A service hatch in the back of a robot's cast base, 66 mm wide and from 13 to 122 mm above the bench, needs a removable panel that also carries the robot's connectors. The flat seat round it is 88 mm wide and ends 133 mm up, with M4 threads 39 mm to each side of the centre line at heights of 24 and 112 mm. On the centre line sit a round M40 connector at 41 mm, three M10 air unions 19 mm apart at 84 mm and a 26-pole D-sub socket, fitted from behind, at 104 mm; an M4 earth stud must find room beside the M40 nut, which is 46 mm across flats. Someone may pull the controller cable straight back with 100 N; use is indoors, and 1,200 are made a year.

This is a flat plate with many holes, so it is laser-cut from 2 mm DC01 and painted, with the earth stud's seat masked to bare metal.

At 88 x 130 mm it overlaps the hatch by 10 mm or more all round and stays 3 mm off the bench. The holes for connector and air unions have 0.4 mm of play for paint. The D-sub opening is 29 x 11.6 mm, with a slot for its two jack screws 33.3 mm apart. The stud sits 26 mm to one side at 20 mm height, clear of the connector's nut.

The 100 N pull acts like a central load between screws 78 mm apart: 100 x 78 / 4 = 1.95 N·m. Beside the 40.4 mm hole about 35 mm of plate is left below the air unions, which gives roughly 84 MPa. DC01 yields at 140 or more.

CAD program (CadQuery, mm):

```python
"""Rear panel."""

import cadquery as cq

CLEAR = {3: 3.4, 4: 4.5, 5: 5.5, 6: 6.6, 8: 9}
PANEL_HALF, PANEL_LOW, PANEL_TOP, PANEL_T = 44, 3, 133, 2
INLET_Z = 41
INLET_M = 40
AIR_PITCH = 19
STUD_HOLE = 4
DSUB_W, DSUB_H, DSUB_SCREWS = 29, 11.6, 33.3  # rear-mount cut-out for D-sub shell size A, IEC 60807-3, with room for paint
JACK_D = 2.85
AIR_M = 10
PANEL_PLAY = 0.4
PANEL_USER_Z, PANEL_AIR_Z = 104, 84


def both_sides(*points):
    return [(x, side * y) for x, y in points for side in (1, -1)]


PANEL_SCREWS = [(y, z) for z, y in both_sides((24, 39), (112, 39))]
PANEL_EARTH = (26, 20)
AIR_HOLES = [(0, k * AIR_PITCH) for k in (-1, 0, 1)]


def user_cutout():
    slot_h = JACK_D + 0.35
    slot = cq.Workplane("XY").slot2D(DSUB_SCREWS + slot_h, slot_h).extrude(PANEL_T)
    return (
        cq.Workplane("XY")
        .rect(DSUB_W, DSUB_H)
        .extrude(PANEL_T)
        .edges("|Z")
        .fillet(2)
        .union(slot)
    )


panel = (
    cq.Workplane("XY")
    .moveTo(0, (PANEL_LOW + PANEL_TOP) / 2)
    .rect(2 * PANEL_HALF, PANEL_TOP - PANEL_LOW)
    .extrude(PANEL_T)
    .edges("|Z")
    .fillet(3)
)
holes = (
    cq.Workplane("XY")
    .pushPoints(PANEL_SCREWS)
    .circle(CLEAR[4] / 2)
    .pushPoints([PANEL_EARTH])
    .circle(STUD_HOLE / 2)
    .pushPoints([(0, INLET_Z)])
    .circle((INLET_M + PANEL_PLAY) / 2)
    .pushPoints([(y, PANEL_AIR_Z) for _, y in AIR_HOLES])
    .circle((AIR_M + PANEL_PLAY) / 2)
    .extrude(PANEL_T)
)

result = panel.cut(holes).cut(user_cutout().translate((0, PANEL_USER_Z, 0)))
```
